Two lenses and a spacer drop into an aluminium cell from the front, and this part keeps them there. Together the glass weighs 105 g and the telescope points in every direction.

Datum is the plane where your part meets the front lens. The lens is 50 mm across, with a convex front of 157 mm radius. The cell is threaded 51.5 × 0.75 from 1 mm behind the datum to 5.5 in front of it, and its front face is 6.8 in front. The spacer and the cell's own shoulder leave 47 mm open for light; do not reduce that.

The glass must be held without local pressure. A fitter has to be able to take it out again with a pin or blade spanner. -30 to +50 °C. Quantity: 1,000 a year.

A threaded ring presses evenly all round, which is what glass wants. It is threaded 51.5 × 0.75 outside and bored 47 mm, the same as the openings behind it, so it takes no light. The wall is 2.25 mm.

The rear face is flat and its inner edge has no chamfer, which leaves 1.75 mm of flat for an EPDM O-ring 48 × 1 between ring and lens. The O-ring touches the glass in a full circle at 49 mm, clear of the light and 1 mm outside the edge of the shoulder that supports the stack from behind. The front lens is over 8 mm thick there, and so short a lever bends it by only about 0.02 µm.

At 4 mm long, with 0.5 mm chamfers, it has about four full turns of thread. It ends 2.1 mm inside the cell's front face, out of harm's way.

One slot, 2 wide and 1 deep, cut straight across the front gives a blade spanner two opposite notches.

It is turned from 6061-T6, the cell's own kind of metal, so the two expand together, and black anodised against reflections.

The glass does not follow them: it grows about half as much. From 20 to 50 °C the clamp loses about 0.01 mm, half of it in the thickness of the glass and half because the metal edges move outward on its curved faces. A light metal clamp has less give than that, so metal directly on glass lets the lenses come loose when warm, and at -30 °C it bites harder. The O-ring has the give. It is laid on the lens, and the ring is turned a quarter turn, 0.19 mm, past first touch. That presses with roughly 90 N, over 80 times the weight of the glass, on a circle of 49 mm, and at 50 °C only a twentieth of the squeeze is lost. The ring stands 0.66 mm in front of the datum, still within the cell's thread, where a dot of lacquer holds it until a spanner breaks it. The O-ring is a bought part: the model below leaves room for it but does not draw it.

The part in build123d (millimetres):

```python
"""Lens retainer, built along z with its front toward -z. The brief's datum lies at RETAINER_Y, z = -73.73."""

import math
from build123d import *

def slope(angle):
    return math.tan(math.radians(angle))


def level(z):
    return Plane.XY.offset(z)


def oblong(u0, u1, v0, v1, radius=0):
    return [(u0, v0, radius), (u1, v0, radius), (u1, v1, radius), (u0, v1, radius)]


def corners_of(points):
    """Each corner with the unit vectors toward its neighbours, and its radius."""
    spots = [Vector(p[0], p[1]) for p in points]
    for k, p in enumerate(points):
        yield spots[k], (spots[k - 1] - spots[k]).normalized(), (spots[(k + 1) % len(spots)] - spots[k]).normalized(), p[2] if len(p) > 2 else 0


def outline(points, plane=Plane.XY):
    """A face through corners (u, v). A third number rounds that corner or, if negative, chamfers it."""
    runs = []
    for at, back, on, radius in corners_of(points):
        half = math.radians(back.get_angle(on)) / 2
        leg = radius / math.tan(half) if radius > 0 else -radius
        middle = at + (back + on).normalized() * (radius / math.sin(half) - radius) if radius > 0 else None
        runs.append((at + back * leg, middle, at + on * leg))
    edges = []
    for (start, middle, end), following in zip(runs, runs[1:] + runs[:1]):
        if (end - start).length > 1e-6:
            edges.append(Edge.make_line(start, end) if middle is None else Edge.make_three_point_arc(start, middle, end))
        if (following[0] - end).length > 1e-6:
            edges.append(Edge.make_line(end, following[0]))
    return Face(Wire(edges)).moved(plane.location)


def inset(points, by):
    """The corners of an anticlockwise outline moved inward; outward if negative."""
    moved = []
    for at, back, on, radius in corners_of(points):
        first, second = Vector(back.Y, -back.X), Vector(-on.Y, on.X)
        to = at + (first + second) * (by / (1 + first.dot(second)))
        moved.append((to.X, to.Y, max(radius - math.copysign(1, on.cross(back).Z) * by, 0.3) if radius > 0 else radius))
    return moved


def prism(points, plane, length, draft=0):
    """An anticlockwise outline raised from its plane, narrowing by the draft."""
    with BuildPart() as raised:
        if draft:
            loft([outline(points, plane), outline(inset(points, abs(length) * slope(draft)), plane.offset(length))], ruled=True)
        else:
            extrude(outline(points, plane), length, dir=plane.z_dir)
    return raised.part


def spun(profile):
    """A half section (radius, z) turned about z."""
    with BuildPart() as round_part:
        revolve(outline(profile, Plane.XZ), Axis.Z)
    return round_part.part


def sag(radius, r):
    return radius - math.copysign(math.sqrt(radius ** 2 - r ** 2), radius)


def rims(vertex, lens, d):
    """Where the two faces of a lens lie at a diameter."""
    front, thickness, rear = lens
    return vertex + sag(front, d / 2), vertex + thickness + sag(rear, d / 2)


OBJECTIVE_Y, OBJECTIVE, LENS_GAP, REAR_LENS, APERTURE = -75.5, (157, 11.5, -211), 0.5, (104, 6.5, -260), 47
REAR_LENS_Y = OBJECTIVE_Y + OBJECTIVE[1] + LENS_GAP
(RETAINER_Y, SPACER_FRONT), (SPACER_BACK, LENS_SEAT) = rims(OBJECTIVE_Y, OBJECTIVE, APERTURE), rims(REAR_LENS_Y, REAR_LENS, APERTURE)
RETAINER_D = 51.5
RETAINER_L = 4
RETAINER_NOTCH = (2, 1)
CUSHION, SQUEEZE = (48, 1), 0.19  # the O-ring between ring and lens: bore, cord; how far a quarter turn presses it
RETAINER_REAR = OBJECTIVE_Y + sag(OBJECTIVE[0] + CUSHION[1] / 2, sum(CUSHION) / 2) - CUSHION[1] + SQUEEZE  # on the pressed O-ring, 0.66 in front of the datum
LENS_RETAINER = [(APERTURE / 2, RETAINER_REAR - RETAINER_L, -0.5), (RETAINER_D / 2, RETAINER_REAR - RETAINER_L, -0.5), (RETAINER_D / 2, RETAINER_REAR, -0.5), (APERTURE / 2, RETAINER_REAR)]

width, depth = RETAINER_NOTCH
with BuildPart() as retainer:
    add(spun(LENS_RETAINER))
    add(prism(oblong(-width / 2, width / 2, -RETAINER_D, RETAINER_D), level(RETAINER_REAR - RETAINER_L), depth), mode=Mode.SUBTRACT)

result = retainer.part
```
